In a cross-flow fan, a fixed edge close to the drum keeps the outgoing air from slipping back to the intake. That edge is wanted here.

- Datum: the drum's axis. Positions are (toward the outlet side, up), in mm.
- The drum is 100 in diameter, turns at 1,400 rpm, and runs from 600 on one side of mid-length to 545 on the other. Keep at least 4 from it.
- The case's lid is stainless sheet, with its flat underside at 85.8 up. Its outlet openings start 12 to the outlet side; the intake is on the other.
- The case's ends are 631 to each side of mid-length.
- The part is fixed to the lid for good, before the lid goes on.
- Two per transformer, 600 a year.

A strip of 1.2 mm stainless, the lid's own metal, can be spot welded to it and needs no screws near the drum. It is laser-cut and bent twice.

A flat flange, 25 mm wide, lies against the lid's underside and ends at the datum, 12 mm short of the first outlet opening. From there the sheet slopes down toward the outlet side, to 53 mm up, and so walls off the outlet from the intake.

At the bottom it folds back over the drum in a lip about 16 mm wide. The lip passes the drum at 4.8 mm: close enough to hold back the air, and over the minimum. It also stiffens the free edge, which is 1,200 mm long and would otherwise flutter. That length runs 600 mm to each side, so it covers the drum's longer end and stays 31 mm off the case's ends.

The model, in OpenSCAD:

```openscad
// Fan tongue.

$fn = 96;

FAN_TOP = 89;
END_T = 2;
CASE_T = 1.2;
TOP_IN = FAN_TOP - END_T;
TONGUE_PATH = [[-25, TOP_IN - 1.5 * CASE_T], [0, TOP_IN - 1.5 * CASE_T], [18, 53], [2, 56]];
DRUM_X0 = -600;

// The left normal of the way from a to b.
function normal(a, b) = [a.y - b.y, b.x - a.x] / norm(b - a);

// The line at distance d to the left of the path, whose bends all turn clockwise.
function side(path, t, radii, d) =
    let (
        last = len(path) - 1,
        normals = [for (k = [0 : last - 1]) normal(path[k], path[k + 1])]
    )
    [
        path[0] + d * normals[0],
        for (k = [1 : last - 1])
            let (
                a = normals[k - 1],
                b = normals[k],
                middle = radii[k - 1] + t / 2,
                centre = path[k] - middle * (a + b) / (1 + a * b),
                start = atan2(a.y, a.x),
                turn = acos(a * b),
                steps = ceil($fn * turn / 360)
            )
            for (i = [0 : steps])
                let (angle = start - turn * i / steps)
                centre + (middle + d) * [cos(angle), sin(angle)],
        path[last] + d * normals[last - 1]
    ];

// The section of a strip along its middle line, with the inside radius of each bend.
module bent(path, t, radii) {
    left = side(path, t, radii, t / 2);
    right = side(path, t, radii, -t / 2);
    polygon([
        each left,
        for (i = [len(right) - 1 : -1 : 0]) right[i]
    ]);
}

module fan_tongue() {
    rotate([90, 0, 90])
        linear_extrude(height = -2 * DRUM_X0, center = true)
            bent(TONGUE_PATH, CASE_T, [CASE_T, CASE_T]);
}

fan_tongue();
```
